- Covers the drive wheel and the gap under the body on one side of an indoor robot.
- Datum: the floor under the axle, on the robot's centreline; x out, y along, z up.
- Above: a body shell with its underside at z 108, and two steel plates with their undersides at z 104. The plates end at x 216 and leave a gap between them from y -96 to 96. Screws of 3.9 mm go up through them at (200, ±140).
- Below: two pillars with M5 threads end at z 26, at (212, ±104).
- The wheel is 170 in diameter and reaches from x 165 to 215. It moves up and down and is taken out downward.
- Stay inside x 230 and at least 20 off the floor; cover about 350 of length.
- Shoes and trolleys push on it with 100 N; it shouldn't visibly give.
- 2,000 a year.

A flat panel this long would flex under a shoe, so the stiffness has to come from its edges. I fold it from 2 mm 5052, laser-cut and powder-coated, with its outer face at x 228.

All the folds turn inward. The upper lip is 9 deep and sits 0.5 under the shell. The lower one is 22 deep and is screwed up against both pillars, which hold the panel where shoes strike. Over the wheel it is cut back to 9, ending at x 217, to let the wheel drop out past it. This cut is 180 long, from y -90 to 90, which leaves the wheel 5 at each end; at 170, the same as the wheel's diameter, it would have no clearance there and catch on the lip. The cut's corners have a radius of 5 and clear the wheel's edge by 2, where a radius of 10 would leave only 0.6. Flanges of 18 close the two ends; one of them slants by 18°.

Two tabs, 30 wide, reach in under the steel plates and take the upper screws, out of sight. The bottom edge is 24 off the floor. I expect less than 1 mm of movement at 100 N, still to be tested.

The model, in FreeCAD:

```python
"""Side skirt. It reaches up to the shell, and its front edge slants. Two tabs carry it; a lip along each long edge stiffens it, and the lower one is screwed to two pillars."""

import math
import FreeCAD as App
import Part
from FreeCAD import Vector

SHELL_Z = 108
SKIRT_X, SKIRT_L, SKIRT_Z, SKIRT_SLANT = 228, 340, 24, 18
SKIRT_T, SKIRT_LIP, SKIRT_FOOT, SKIRT_PILLAR_X, SKIRT_PILLAR_Y = 2, 9, 22, 212, 104
CASTER_PLATE_Z = 104
WHEEL_D = 170
SHELL_SCREWS = [(-136, -303), (136, -303), (-200, -140), (200, -140)]


def four(x, y):
    return [(-x, -y), (x, -y), (-x, y), (x, y)]


def rods(z, points, d, length):
    """Bosses or holes that stand on a plane."""
    return [Part.makeCylinder(d / 2, length, Vector(x, y, z)) for x, y in points]


def flange(start, end, out, up, t, leg):
    """A square bend and its leg on a sheet's edge. start and end lie on the face inside the bend; leg is measured from that face."""
    r, start, end, out, up = t, Vector(*start), Vector(*end), Vector(*out), Vector(*up)

    def at(x, y):
        return start + out * x + up * y

    def bend(radius):
        c = radius * math.sqrt(0.5)
        return Part.Arc(at(0, r - radius), at(c, r - c), at(radius, r)).toShape()

    leg_points = [at(r, r), at(r, leg), at(r + t, leg), at(r + t, r)]
    edges = [bend(r)]
    edges += [Part.makeLine(a, b) for a, b in zip(leg_points, leg_points[1:])]
    edges += [bend(r + t), Part.makeLine(at(0, -t), at(0, 0))]
    return Part.Face(Part.Wire(edges)).extrude(end - start)


SKIRT_PILLARS = four(SKIRT_PILLAR_X, SKIRT_PILLAR_Y)
PLATE_EDGE = -96

t, top, half, tab = SKIRT_T, SHELL_Z - 0.5, SKIRT_L / 2 - 2 * SKIRT_T, CASTER_PLATE_Z - 2 * SKIRT_T
inner, slant, screws = SKIRT_X - t, math.radians(SKIRT_SLANT), [(x, s * y) for x, y in SHELL_SCREWS[3:] for s in (-1, 1)]
low, lip, foot = SKIRT_Z + 2 * t, -PLATE_EDGE - 3, half - 20
front = [(-half - (z - SKIRT_Z) * math.tan(slant), z) for z in (SKIRT_Z, tab - 4, top)]

outline = [front[0], (half, SKIRT_Z), (half, top), front[2], front[0]]
sheet = Part.Face(Part.makePolygon([Vector(inner, y, z) for y, z in outline])).extrude(Vector(t, 0, 0))
notches = [Part.makeBox(t, 30 + 2 * t, 10, Vector(inner, y - 15 - t, tab)) for _, y in screws]
notches.append(Part.makeBox(t, 2 * lip + 2 * t, 10, Vector(inner, -lip - t, top - 2 * t)))
notches.append(Part.makeBox(t, 2 * foot + 2 * t, 10, Vector(inner, -foot - t, low - 10)))
sheet = sheet.cut(notches)

flanges = [flange((inner, y - 15, tab), (inner, y + 15, tab), (0, 0, 1), (-1, 0, 0), t, 38) for _, y in screws]
flanges += [
    flange((inner, -lip, top - 2 * t), (inner, lip, top - 2 * t), (0, 0, 1), (-1, 0, 0), t, SKIRT_LIP),
    flange((inner, -foot, low), (inner, foot, low), (0, 0, -1), (-1, 0, 0), t, SKIRT_FOOT),
    flange((inner, half, SKIRT_Z), (inner, half, tab - 4), (0, 1, 0), (-1, 0, 0), t, 18),
    flange((inner, *front[0]), (inner, *front[1]), (0, -math.cos(slant), -math.sin(slant)), (-1, 0, 0), t, 18),
]
part = sheet.multiFuse(flanges).removeSplitter()

# room for the wheel, with 5 at each end
room = Part.makeBox(40, WHEEL_D + 10, t, Vector(inner - SKIRT_LIP - 40, -WHEEL_D / 2 - 5, SKIRT_Z))
room = room.makeFillet(5, [e for e in room.Edges if abs(e.BoundBox.ZLength - t) < 0.01])

holes = rods(CASTER_PLATE_Z - t, screws, 4.5, t) + rods(SKIRT_Z, SKIRT_PILLARS[1::2], 5.5, t)
result = part.cut([room] + holes).removeSplitter()
Part.show(result)
```
